- Seals an aluminium gate against a flat metal seat around a 50 x 336 mm slit. The seat measures 70 x 400.
- It lives in a groove in the gate's face, 4 mm wide and 3 deep. The groove's middle line is a rectangle of 54.4 x 358.4 mm with 14 mm corners, centred on the slit.
- The gate closes square to the seat, without rubbing, until its metal face touches.
- Closing force is 2.8 kN, and part of it must remain on the metal. With 0.11 MPa coming from the slit, the gate is held with about 3.3 kN, and the seal must still be pressed.
- Vacuum of 1e-6 Pa, traces of process gas, up to 150 °C. Shed particles ruin wafers.
- Wanted life: a million closings. It is exchanged together with the gate.
- 300 a year, with no money for costly tooling.

Leakage and particles decide this part. I mould it in FKM of 60 Shore A, which bears 150 °C, and vulcanise it straight into the groove, so it cannot roll or be pulled out. One aluminium mould is enough for 300 a year.

The bead stands 0.8 mm proud with a crown of 0.5 mm radius. When metal meets metal, the 3.8 mm of rubber is squeezed by 21%. I estimate 2.7 N per mm for that, or 2.2 kN over 805 mm, which leaves 0.6 kN of the 2.8 on the metal. Pressure from the slit acts on about 19,700 mm² and takes 2.2 kN, so about 1.1 of the 3.3 kN stays on the bead. Both need a test on a dummy seat.

Rubber changes shape, not volume. Valleys beside the bead, 2 mm deep inside and 1 mm outside, offer about 4 mm² of section for the 0.7 mm² pushed in. The bead sits 0.5 mm outside the groove's middle, which puts its crown 2.7 mm from the slit's long edges. Its sides taper, so it leaves the mould easily.

The model, in build123d:

```python
"""Gate seal."""

from build123d import *

GATE_L = 364
GATE_W = 60
GATE_LIP, GATE_GROOVE_W, GATE_GROOVE_H, BEAD_CORNER = 0.8, 4, 3, 14
GATE_SEAL = (GATE_W - 2 * GATE_LIP - GATE_GROOVE_W, GATE_L - 2 * GATE_LIP - GATE_GROOVE_W, BEAD_CORNER)  # middle line of the groove
BEAD_OUT, BEAD_ROOT, BEAD_R, BEAD_PROUD = 0.5, 2.4, 0.5, 0.8  # the crown lies 2.7 outside the slit's long edges, squeezed 21% at the metal stop
VALLEY_IN, VALLEY_OUT = 2, 1  # room to bulge beside the bead

half, crown = GATE_GROOVE_W / 2, BEAD_R - BEAD_PROUD
with BuildSketch() as line:
    RectangleRounded(*GATE_SEAL)
with BuildPart() as seal:
    with BuildSketch(Plane.XZ), Locations((GATE_SEAL[0] / 2, 0)):
        Polygon((-half, VALLEY_IN), (BEAD_OUT, VALLEY_IN), (BEAD_OUT, VALLEY_OUT), (half, VALLEY_OUT),
                (half, GATE_GROOVE_H), (-half, GATE_GROOVE_H), align=None)
        with Locations((BEAD_OUT, 0)):
            Polygon((-BEAD_R, crown), (BEAD_R, crown), (BEAD_ROOT / 2, VALLEY_IN), (-BEAD_ROOT / 2, VALLEY_IN), align=None)
        with Locations((BEAD_OUT, crown)):
            Circle(BEAD_R)
    sweep(path=line.wire())

result = seal.part
```
